Design the fixed root of a robot finger: it carries the knuckle and houses the screw drive. 2,000 a year; spray reaches it.

Datum is the knuckle pin's axis, y toward the palm, z toward the fingertip. Pins cross it: 3 mm at the datum, 2 mm at y −3.0, z 3.5. The finger's cheeks stand 10.6 mm apart. Two links, 7.4 mm over both, swing on the small pin, with a 4.5 mm spring hooked on between them. From behind, the gap between the cheeks should look filled.

An M4 screw runs along z at y 7. Its nut, 6.6 mm thick in y and 7.8 wide, travels from z −8.6 to −17.9, must not turn, and homes with its top at −6.7. A 6 × 12 × 4.5 thrust bearing seats at z −23.5, with a 3 × 1 O-ring beyond it. An M13 × 0.5 gland closes the end at z −34.4. The hand's frame lies behind, at y −1, and ends at z −8.8. Neighbouring fingers are 20.5 mm away.

Loads: 1,350 N on the large pin toward the wrist; 520 N on the small pin and 830 N on the bearing seat, toward the fingertip.

Pins, nut track and bearing seat must line up, so they belong in one solid piece. I mill it from 7075-T6, which bears the pin loads in thin cheeks. Bare, it would pit in the spray, so it is clear anodised, 10 µm thick, and sealed, with the pin holes masked to keep their press fit. The layer raises each face by up to 5 µm; the sizes here, threads included, hold after it.

The head is 10.4 mm wide, 0.1 mm clear of each finger cheek. A 7.6 mm slot for the links leaves two walls of 1.4 mm. At 675 N each, the large pin presses on them with 675 / (3 × 1.4) = 161 MPa. A rounded dome at the back fills the view between the cheeks.

The nut slides between a floor and a roof 6.7 mm apart, with 0.05 mm on each side, so it cannot turn. A small block on the floor stops it at z −6.7.

The bearing housing is 15.6 mm wide, with 1.8 mm of wall beside the bearing and 1.3 mm at the gland's thread. Its end wall is 1.5 mm thick: 830 / (π × 12 × 1.5) = 15 MPa in shear. The O-ring seals in a 4.75 mm bore through it.

On the back, a key 13.5 × 6 mm and 1 mm high locates the base in the frame, and two M2.5 holes hold it.

The model, in OpenSCAD:

```openscad
// Finger base.

$fn = 96;
eps = 0.01;

KNUCKLE_RANGE = [-1, 70];
CRANK = [8, 55];
LINK_ROOT = [4.6, -40];
HINGE_PIN = 3;
LINK_PIN = 2;
PRESS = 0.02;  // the pin holes are masked when the base is anodised
DRAG_LENGTH = 13.3;
HEAD_WIDTH = 10.4;
HEAD_SLOT = 7.6;
HEAD_R = 4;
HEAD_BACK = -6.9;
HEAD_FLOOR = -5.4;
DOME_Z = 4.3;
DOME_R = 3.6;
ROOT_LOBE = 2.4;
BASE_WIDTH = 13;
BASE_BACK = -1;
BASE_TOP = -8.5;
TRACK_FLOOR = 3.65;
TRACK_ROOF = [9, 13.5, -8.8];  // the roof: width, outer face, end
HOUSING_WIDTH = 15.6;
HOUSING_TOP = -22;
THRUST_SEAT = -23.5;
COLLAR_LENGTH = 1.2;
JOURNAL_LENGTH = 2;
GLAND_D = 13;
GLAND_TAPPED = [4.1, 4.9];
GLAND_FLANGE = [15.4, 1.3, 14];
KEY_Z = -16.2;
KEY_SIZE = [13.5, 6];
KEY_HEIGHT = 1;
BASE_SCREWS = [-12.7, -19.5];
SCREW_Y = 7;
SEAL_BORE = 4.75;
NUT_TOP = 1.9;
NUT_STOP = [7.4, 0.95, 3];
SCREW_THRUST = [6, 12, 4.5];
SCREW_SHIM = [6, 9, 0.3];
NOSE_PITCH = 0.5;
NOSE_LENGTH = 4.2;
COLLAR_Z = THRUST_SEAT - SCREW_THRUST[2] - SCREW_SHIM[2];
SCREW_END = COLLAR_Z - COLLAR_LENGTH - JOURNAL_LENGTH;
MOTOR_Z = SCREW_END - NOSE_LENGTH;
BASE_END = MOTOR_Z + GLAND_FLANGE[1];

// (y, z) in a finger, the angle running from its axis toward the palm.
function polar(radius, angle) = radius * [sin(angle), cos(angle)];

function corner_r(c) = len(c) > 2 ? c[2] : 0;

// The angle of the outward normal on the straight run from corner a to corner b.
function way(a, b) =
    let (d = [b[0] - a[0], b[1] - a[1]])
    atan2(d[1], d[0]) + asin((corner_r(a) - corner_r(b)) / norm(d)) - 90;

// The face inside a belt that runs anticlockwise round circles [u, v, r]; r < 0: a hollow corner, r left off: a sharp one.
module belt(corners) {
    n = len(corners);
    polygon([
        for (k = [0 : n - 1])
            let (
                c = corners[k],
                r = corner_r(c),
                start = way(corners[(k + n - 1) % n], c),
                end = way(c, corners[(k + 1) % n]),
                turn = ((end - start) % 360 + 360) % 360 - (r < 0 ? 360 : 0),
                steps = max(1, ceil($fn * abs(turn) / 360))
            )
            for (i = [0 : r == 0 ? 0 : steps])
                let (angle = start + turn * i / steps)
                [c[0], c[1]] + r * [cos(angle), sin(angle)]
    ]);
}

module rounded_rectangle(width, height, r) {
    offset(r = r) square([width - 2 * r, height - 2 * r], center = true);
}

// What a hole with a lead-in takes away, from z = 0 down.
module drilled(d, depth, lead = 0.3) {
    rotate_extrude()
        polygon([[0, eps], [d / 2 + lead, eps], [d / 2 + lead, 0], [d / 2, -lead], [d / 2, -depth], [0, -depth]]);
}

function nut_height(flexion) =
    let (p = polar(CRANK[0], CRANK[1] + flexion))
    p[1] - sqrt(pow(DRAG_LENGTH, 2) - pow(p[0] - SCREW_Y, 2));

// What the gland's thread takes away, from the mouth at z = 0 down: tapped for that length, and bored to that depth.
module fine_thread(d, length, depth) {
    core = (d - NOSE_PITCH) / 2;
    rotate_extrude()
        polygon([
            [0, eps], [d / 2 + 0.3, eps], [d / 2 + 0.3, 0], [d / 2, -0.3],
            [d / 2, -length], [core, -length], [core, -depth], [0, -depth]
        ]);
}

root = polar(LINK_ROOT[0], LINK_ROOT[1]);

module head() {
    rotate([90, 0, 90])
        linear_extrude(HEAD_WIDTH, center = true)
            belt([
                [BASE_BACK, BASE_TOP],
                [TRACK_FLOOR, BASE_TOP],
                [TRACK_FLOOR + 3.3, -5.2, -3.3],
                [0, 0, HEAD_R],
                [root[0], root[1], ROOT_LOBE],
                [HEAD_BACK, root[1] + ROOT_LOBE],
                [HEAD_BACK, -2],
                [BASE_BACK, -6]
            ]);
    translate([0, HEAD_FLOOR, DOME_Z])
        scale([HEAD_WIDTH / 2 - 0.1, DOME_R, DOME_R])
            rotate([0, 90, 0])
                sphere(1);
}

// slot for the links and the spring
module head_slot() {
    translate([0, HEAD_FLOOR + 0.1 + 12, 7.6])
        rotate([90, 0, 0])
            linear_extrude(12)
                rounded_rectangle(HEAD_SLOT, 20, 1.7);
}

// the nut's track: a floor and a roof, between which it slides
module track() {
    translate([-BASE_WIDTH / 2, BASE_BACK, HOUSING_TOP])
        cube([BASE_WIDTH, TRACK_FLOOR - BASE_BACK, BASE_TOP - HOUSING_TOP]);
    translate([-TRACK_ROOF[0] / 2, TRACK_FLOOR, HOUSING_TOP])
        cube([TRACK_ROOF[0], TRACK_ROOF[1] - TRACK_FLOOR, TRACK_ROOF[2] - HOUSING_TOP]);
}

module track_opening() {
    translate([0, SCREW_Y, HOUSING_TOP + 10])
        rotate([90, 0, 90])
            linear_extrude(2 * BASE_WIDTH, center = true)
                rounded_rectangle(2 * (SCREW_Y - TRACK_FLOOR), 20, 2);
}

// the stop that the nut homes on
module nut_stop() {
    translate([-NUT_STOP[0] / 2, TRACK_FLOOR - eps, nut_height(KNUCKLE_RANGE[0]) + NUT_TOP])
        cube([NUT_STOP[0], NUT_STOP[1] + eps, NUT_STOP[2]]);
}

// bearing housing
module housing() {
    translate([0, 0, HOUSING_TOP])
        mirror([0, 0, 1])
            linear_extrude(HOUSING_TOP - BASE_END)
                belt([
                    [-HOUSING_WIDTH / 2, BASE_BACK],
                    [HOUSING_WIDTH / 2, BASE_BACK],
                    [0, SCREW_Y, HOUSING_WIDTH / 2]
                ]);
}

// key that sits in the frame
module key() {
    translate([0, BASE_BACK + eps, KEY_Z])
        rotate([90, 0, 0])
            linear_extrude(KEY_HEIGHT + eps)
                hull()
                    for (side = [-1, 1])
                        translate([0, side * (KEY_SIZE[0] - KEY_SIZE[1]) / 2])
                            circle(d = KEY_SIZE[1]);
}

module screw_bores() {
    translate([0, SCREW_Y, BASE_END]) {
        rotate([180, 0, 0])
            fine_thread(GLAND_D, GLAND_TAPPED[0], GLAND_TAPPED[1]);
        translate([0, 0, -eps])
            cylinder(d = SCREW_THRUST[1], h = THRUST_SEAT - BASE_END + eps);
    }
    translate([0, SCREW_Y, THRUST_SEAT])
        rotate([180, 0, 0])
            drilled(SEAL_BORE, HOUSING_TOP - THRUST_SEAT + 1);
}

module base_screw_holes() {
    for (z = BASE_SCREWS)
        translate([0, BASE_BACK - KEY_HEIGHT, z])
            rotate([90, 0, 0])
                drilled(2.5, 7, 0.2);
}

module pin_holes() {
    for (pin = [[[0, 0], HINGE_PIN - PRESS], [root, LINK_PIN - PRESS]])
        translate([HEAD_WIDTH / 2, pin[0][0], pin[0][1]])
            rotate([0, 90, 0])
                drilled(pin[1], HEAD_WIDTH + eps);
}

// Knuckle head with its bright dome, the nut's track and the screw's bearing housing. The origin is the knuckle pin.
module finger_base() {
    difference() {
        union() {
            difference() {
                union() {
                    head();
                    track();
                }
                head_slot();
                track_opening();
            }
            nut_stop();
            housing();
            key();
        }
        screw_bores();
        base_screw_holes();
        pin_holes();
    }
}

finger_base();
```
